- Plinth between the floor and one 6.4 m long side wall of a machine enclosure. It also ties the wall to the floor.
- Above it: the wall frame's bottom tube, 60 wide and 6300 long, from 50 to 110 mm behind the wall's outer face. Its underside is 20 mm above the floor. The tube's 4 mm lower wall has 10 mm holes, 80 mm behind the outer face, at mid-length and 2500 mm to either side, each with a 20 mm access hole above.
- Ends: it meets the front and rear plinths, 110 wide and mitred at 45°, at corners 6400 mm apart.
- Wall panels overhang its outer 50 mm, from 35 mm above the floor.
- Load: wall, lead lining and half the roof, roughly 1.7 t by estimate.
- Shoes and wet mops reach it.
- 24 a year.

The sill has to fill 20 mm under the wall's tube and hold it to the floor, so a flat bar does the job: 110 x 20 mm 6061 aluminium, sawn and drilled. Left bare, it has no paint for shoes and mops to chip.

- **Width:** 110 mm reaches the tube's inner face, so the tube bears over its full width. 17 kN on 6300 x 60 mm is only 0.045 MPa.
- **Ends:** mitred at 45°. The bar is 6398 mm long, 1 mm short at each corner, which leaves a 0.7 mm gap at the mitre.
- **Wall screws:** three M8 threads, 80 mm from the outer edge. An M8x20 screw passes the tube's 4 mm wall, has 16 mm in the sill and ends 4 mm above the floor.
- **Floor anchors:** three 11 mm holes for M10, 25 mm from the outer edge. There they lie clear of the tube, which starts at 50 mm, but under the panels, which leave only 15 mm above the sill. No drill or socket gets in there, so the sill is anchored first, with anchors that stand less than 15 mm proud, and the wall is then set on it and screwed down through the tube's access holes.

The model, in CadQuery:

```python
"""Side sill."""

import cadquery as cq


def grid(us, vs):
    return [(u, v) for u in us for v in vs]


CLEAR = {3: 3.4, 4: 4.5, 5: 5.5, 6: 6.6, 8: 9, 10: 11, 12: 13.5, 16: 17.5, 20: 22}
LENGTH = 6400
DEPTH = 50
SILL_H, SILL_W = 20, 110
TUBE = 60
FRAME_MID = DEPTH + TUBE / 2
SIDE_ANCHORS = (700, 3200, 5700)


def sill(half, anchors):
    return (
        cq.Workplane("XY")
        .polyline([(-half, 0), (half, 0), (half - SILL_W, SILL_W), (SILL_W - half, SILL_W)])
        .close()
        .extrude(SILL_H)
        .faces(">Z")
        .workplane(origin=(0, 0, SILL_H))
        .pushPoints(grid(anchors, [FRAME_MID]))
        .hole(8)
        .faces(">Z")
        .workplane(origin=(0, 0, SILL_H))
        .pushPoints(grid(anchors, [DEPTH / 2]))
        .hole(CLEAR[10])  # floor anchors
    )


def make_side_sill():
    return sill(LENGTH / 2 - 1, [y - LENGTH / 2 for y in SIDE_ANCHORS])


result = make_side_sill()
```
